A toy drone carries its camera in a two-part case under the belly. This is the lower part. Datum: the middle of the joint between the parts, y toward the lens, z up, mm.

- Upper part: its rim is 24 x 36 with 4.5 corner radii; the last 12 mm taper to 16 wide at the lens end.
- Camera board: 19 wide, underside at z -1.4. Two 1.4 screws come from below at x ±7.1, y 2, and pass up through the board into the door above. Heads 2.7 across, 1.2 high.
- Lens barrel 7 across, on the joint at the front; its holder reaches down to z -4.
- Memory card 11 x 1, on the joint at the rear, its end at y -18.8; a fingertip must reach it.
- Lead 1.3 across, leaving on the joint at the right, y 7.8.
- The video chip under the board, y -10 to -3, gives off most of the camera's 0.7 W.
- Ground at z -27.5; keep 15 clear.
- 100,000 a year.

Depth comes first. The lens holder needs 4 mm, and a 1.1 mm wall with some air makes 6.4 mm, which leaves 21 mm to the ground. The part is moulded ABS with sides drafted by 3° and a 3.2 mm radius round the bottom edge.

Two hollow posts rise from the bottom to z -1.4 and carry the board. The screw heads sink into 3 mm wells inside them and bear on a 1 mm floor, so nothing sticks out below.

Four slots, 8 x 1.2 mm, lie under the video chip and beside it, and let its heat out.

Half of each opening for lens, card and lead is cut into the rim. As all three lie on the joint, the mould needs no side slides for them. The case also grips the lead. An opening 1.3 mm across, the same as the lead, would not squeeze it, and a pull would reach the plug inside. So this part's half is 0.45 mm deep; with 0.65 in the upper part the opening is 1.1 mm high, which squeezes the lead by 0.2 mm. At the rear the wall is hollowed 2 mm deep, so the card's end stands 2.8 mm proud for the fingertip.

The part in CadQuery (millimetres):

```python
"""Camera tub."""

import math
import cadquery as cq

COVER_WALL = 1.1
DRAFT = 0.7
SLOPE = math.tan(math.radians(DRAFT))
CLEAR = 1.6
COUNTERBORE = 3
CAMERA_W = 24
CAMERA_L = 36
CAMERA_H = 6.4
CAMERA_SCREW, CAMERA_BOARD_Z, CAMERA_LENS, CAMERA_LEAD_Y, CAMERA_LEAD_D = (7.1, 2), -1.4, 7, 7.8, 1.3
CAMERA_LEAD_GRIP = 0.2  # the closed case squeezes the lead by this much
CARD = (11, 15, 1)  # microSD
CARD_SCOOP, CARD_SCOOP_R = 2, 12  # the finger's hollow in the case


def peg(points, d, start, end):
    """Bosses or core pins: d across at height start, widening toward height end."""
    height = abs(end - start)
    cone = cq.Solid.makeCone(
        d / 2, d / 2 + height * SLOPE, height, cq.Vector(0, 0, start), cq.Vector(0, 0, end - start)
    )
    return cq.Workplane("XY").pushPoints(points).eachpoint(lambda loc: cone.moved(loc))


def rod(points, d, start, end):
    return cq.Workplane("XY", origin=(0, 0, start)).pushPoints(points).circle(d / 2).extrude(end - start)


def camera_body(side, wall=0):
    """Half of the camera's case from its seam, a rounded box that narrows toward the lens and is hollowed for a fingertip at the card."""
    w, l = CAMERA_W / 2, CAMERA_L / 2
    corner = 4.5
    body = (
        cq.Workplane("XY")
        .polyline([(-w, -l), (w, -l), (w, l - 12), (w - 4, l), (4 - w, l), (-w, l - 12)])
        .close()
        .offset2D(-corner)
        .offset2D(corner - wall)  # rounds the corners
        .extrude(CAMERA_H - wall, taper=3)
        .faces(">Z")
        .edges()
        .fillet((3.2 if side < 0 else 1.8) - wall)
    )
    scoop = cq.Solid.makeCone(
        CARD_SCOOP_R + wall, CARD_SCOOP_R + wall + 0.6, CAMERA_H, cq.Vector(0, CARD_SCOOP - l - CARD_SCOOP_R, 0)
    )
    body = body.cut(cq.Workplane(obj=scoop))
    return body if side > 0 else body.mirror("XY")


def camera_notches():
    """The ways for lens, card and lead, which lie on the seam; the lead's is raised, so that the halves grip the lead."""
    lens = cq.Workplane("XZ", origin=(0, CAMERA_L / 2, 0)).circle(CAMERA_LENS / 2 + 0.1).extrude(3, both=True)
    card = cq.Workplane("XY", origin=(0, -CAMERA_L / 2, 0)).box(CARD[0] + 1, 2 * CARD_SCOOP + 4, CARD[2] + 0.6)
    lead = (
        cq.Workplane("YZ", origin=(CAMERA_W / 2, CAMERA_LEAD_Y, CAMERA_LEAD_GRIP))
        .circle(CAMERA_LEAD_D / 2)
        .extrude(3, both=True)
    )
    return lens.union(card).union(lead)


def camera_half(side):
    return camera_body(side).cut(camera_body(side, COVER_WALL)).cut(camera_notches())


CAMERA_SCREWS = [(side * CAMERA_SCREW[0], CAMERA_SCREW[1]) for side in (1, -1)]

# vents under the video chip
vent_depth = 3
vent_grow = 2 * vent_depth * SLOPE
vents = (
    cq.Workplane("XY", origin=(0, -7, -CAMERA_H - 1))
    .rarray(1, 2.8, 1, 4)
    .slot2D(8 + vent_grow, 1.2 + vent_grow)
    .extrude(vent_depth, taper=DRAFT)
)

tub = (
    camera_half(-1)
    .union(peg(CAMERA_SCREWS, COUNTERBORE + 2 * COVER_WALL, CAMERA_BOARD_Z, -CAMERA_H + 0.6))
    .cut(peg(CAMERA_SCREWS, COUNTERBORE, CAMERA_BOARD_Z - 1, -CAMERA_H))
    .cut(rod(CAMERA_SCREWS, CLEAR, CAMERA_BOARD_Z - 1, CAMERA_BOARD_Z))
    .cut(vents)
)

result = tub
```
